Between two neighbouring air bellows on a glove's finger, a connector has to pass air and set the finger's resting curve: the bellows' axes meet at 44°. Each bellows ends in a soft PVC neck, 12 mm outside, 10 mm inside and 4.1 mm long, accurate only on its outside, which must be joined airtight and for good. The connector slides along inside a fabric sleeve with 19.2 mm of room across. The sleeve bends more gently than the connector, so at mid-bend the inside of its back lies only 7.4 mm from the connector's axis. It sees 120 kPa, -60 kPa and a pull of about 11 N between the bellows. Gloves are used indoors by many patients. 14,000 a year are needed.

The necks are true only outside, so the connector takes them in sockets. Each is 4 mm deep and narrows from 12.1 mm at the mouth to 11.7 mm at the floor. A neck wet with solvent enters freely and then wedges, which holds it while the weld sets. The 11 N pull over some 136 mm² of joint is only 0.08 MPa. A 0.4 mm lead-in guides the neck.

Between the sockets the tube bends 44° on an 8 mm axis radius. That is tight, but it keeps the stiff length short, and the inside of the bend still keeps a radius of 0.8 mm. The 10 mm bore matches the necks.

The outside is 14.4 mm, which leaves 2.4 mm at each side of the sleeve, but only 0.2 mm under its back at mid-bend. There the connector can rub on the fabric, but its round outside has no edge that catches, so it slides. I mould it in TPU of 55 Shore D: stiff enough to hold the angle, and weldable to the PVC with the same solvent.

The part in CadQuery (millimetres):

```python
"""Coupler."""

import math
import cadquery as cq

NECK_D = 12
NECK_WALL = 1
CUP_DEPTH, CUP_PLAY, CUP_GRIP, CUP_D = 4, 0.1, 0.3, 14.4  # the socket: its play at the mouth, its grip at the floor, its outside
LEAD_IN = 0.4
HOLDER_DRAFT = 0.6
COUPLER_RADIUS = 8  # of its axis
ELBOW_ANGLE = 44


def cup():
    """The socket for a neck, from its floor along X."""
    mouth, draft = (NECK_D + CUP_PLAY) / 2, CUP_DEPTH * math.tan(math.radians(HOLDER_DRAFT))
    return (
        cq.Workplane("XY")
        .polyline([
            (0, (NECK_D - CUP_GRIP) / 2),
            (CUP_DEPTH - LEAD_IN, mouth),
            (CUP_DEPTH, mouth + LEAD_IN),
            (CUP_DEPTH, CUP_D / 2 - draft),
            (0, CUP_D / 2),
        ])
        .close()
        .revolve(360, (0, 0, 0), (1, 0, 0))
    )


def round_elbow(part, angle):
    """So far on round a coupler's axis."""
    return part.rotate((0, 0, -COUPLER_RADIUS), (0, 1, -COUPLER_RADIUS), angle)


bend = (
    cq.Workplane("YZ")
    .circle(CUP_D / 2)
    .circle(NECK_D / 2 - NECK_WALL)
    .revolve(ELBOW_ANGLE, (0, -COUPLER_RADIUS, 0), (1, -COUPLER_RADIUS, 0))
)
piece = round_elbow(bend, -ELBOW_ANGLE / 2)

socket = round_elbow(cup(), ELBOW_ANGLE / 2)
for turn in (0, 180):
    piece = piece.union(socket.rotate((0, 0, 0), (0, 0, 1), turn))

result = piece
```
